A satellite receiver with a compass stands on a thin mast above an aircraft's hub. One of these holds the mast's foot and another, upside down, carries the receiver: 200 a year. Positions are from the mast's axis.

- The mast is a 4 mm rod. Near each end it has a flat, 4 mm wide and 0.4 mm deep, centred 3 mm from the end.
- The hub plate has two 3.4 mm holes at ±8 mm. The receiver has M3 threads at ±8 mm, 5.5 mm deep.
- At the foot, a cover's rim comes within 15.5 mm of the axis.
- A knock of 20 N may hit the receiver, 88 mm above the hub plate.
- The compass must keep its heading and not be disturbed by magnetic material.

The compass rules out ordinary steel. 6061 is non-magnetic, light and turns well, and the same piece serves both ends.

A flange 23 mm across and 4 mm thick takes the two screws and stays 4 mm clear of the cover's rim. Above it a 10 mm collar rises to 10 mm, as wide as the screw heads allow, and a 7 mm neck goes on to 14 mm. The 4.1 mm bore stops at the flange, so the rod stands on solid metal and is held over 10 mm.

An M3 set screw enters the collar 7 mm up, exactly over the rod's flat. It stops the rod from turning, and so keeps the heading.

The knock is hardest on the neck's foot: 20 N x 78 mm on 29.7 mm³ is 53 MPa, well below yield. The clearance holes and the set screw's thread are made in a jig after turning.

The model, in FreeCAD:

```python
"""Mast socket. One stands on the hub plate, and one upside down carries the receiver."""

import FreeCAD as App
import Part
from FreeCAD import Vector

M3_CLEAR = 3.4
MAST_FLANGE, MAST_COLLAR, MAST_NECK = (23, 4), (10, 10), (7, 14)  # diameter, and height of its end
MAST_BORE, MAST_CHAMFER, MAST_SCREWS, MAST_SET_Z = 4.1, 0.5, 16, 7

steps = []
for d, height in (MAST_FLANGE, MAST_COLLAR, MAST_NECK):
    step = Part.makeCylinder(d / 2, height)
    top = [e for e in step.Edges if e.CenterOfMass.z > height - 0.01]
    steps.append(step.makeChamfer(MAST_CHAMFER, top))
socket = steps[0].multiFuse(steps[1:]).removeSplitter()

cuts = [Part.makeCylinder(MAST_BORE / 2, MAST_NECK[1], Vector(0, 0, MAST_FLANGE[1]))]
for x in (-MAST_SCREWS / 2, MAST_SCREWS / 2):
    cuts.append(Part.makeCylinder(M3_CLEAR / 2, MAST_FLANGE[1] + 2, Vector(x, 0, -1)))
cuts.append(Part.makeCylinder(1.5, MAST_COLLAR[0], Vector(0, -MAST_COLLAR[0], MAST_SET_Z), Vector(0, 1, 0)))  # M3 set screw

result = socket.cut(cuts).removeSplitter()
Part.show(result)
```
